- A motor plate on a cutting machine swings a degree or two so that a spring can keep its pinion in a rack. This part is the pin it swings on, and a second one guides the plate in a slot.
- Motor plate: steel, ground to 5.5 thick; reamed 9 mm hole at the pivot, 9.6 mm wide slot at the guide.
- Underneath: a flat aluminium plate with an M5 thread; the screw's head is 8.5 across.
- The plate must stay free when the screw is fully tight, but lift no more than 0.2.
- Side force up to 300 N.
- No regular greasing, some grit.
- 1200 a year.

The screw has to be tight while the plate stays loose, so the bush is slightly longer than the plate is thick. Its barrel is 5.6 mm against 5.5, leaving 0.1 mm of float under the flange. The screw clamps the bush to the aluminium and never touches the motor plate.

The barrel is 8.95 across, which gives 0.05 mm of play in the 9 mm hole. With a 5.5 bore for the M5 screw the wall is 1.7 mm. The flange is 16 across and 2 thick, so it overlaps the hole by 3.5 mm a side and the wider slot by 3.2.

Brass runs on steel without grease at this load: 300 / (8.95 x 5.5) = 6 MPa, with small, slow movements. C360 also turns cleanly, and the whole bush is turned, drilled and parted off in one chucking. A 0.3 chamfer leads it into the hole.

The model, in CadQuery:

```python
"""Pivot bush. Its screw clamps it fast; the motor plate stays free under its flange."""

import cadquery as cq

CLEAR = {3: 3.4, 4: 4.5, 5: 5.5, 6: 6.6}
MOUNT_T = 5.5
PIVOT_D, PIVOT_FIT, PIVOT_FLOAT, PIVOT_FLANGE, PIVOT_FLANGE_T = 9, 0.05, 0.1, 16, 2

PIVOT_R, PIVOT_L = (PIVOT_D - PIVOT_FIT) / 2, MOUNT_T + PIVOT_FLOAT
PIVOT_LINE = [(PIVOT_R - 0.3, 0), (PIVOT_R, 0.3), (PIVOT_R, PIVOT_L), (PIVOT_FLANGE / 2, PIVOT_L), (PIVOT_FLANGE / 2, PIVOT_L + PIVOT_FLANGE_T)]

result = (
    cq.Workplane("XZ")
    .polyline([(CLEAR[5] / 2, 0), *PIVOT_LINE, (CLEAR[5] / 2, PIVOT_L + PIVOT_FLANGE_T)])
    .close()
    .revolve(360, (0, 0, 0), (0, 1, 0))
)
```
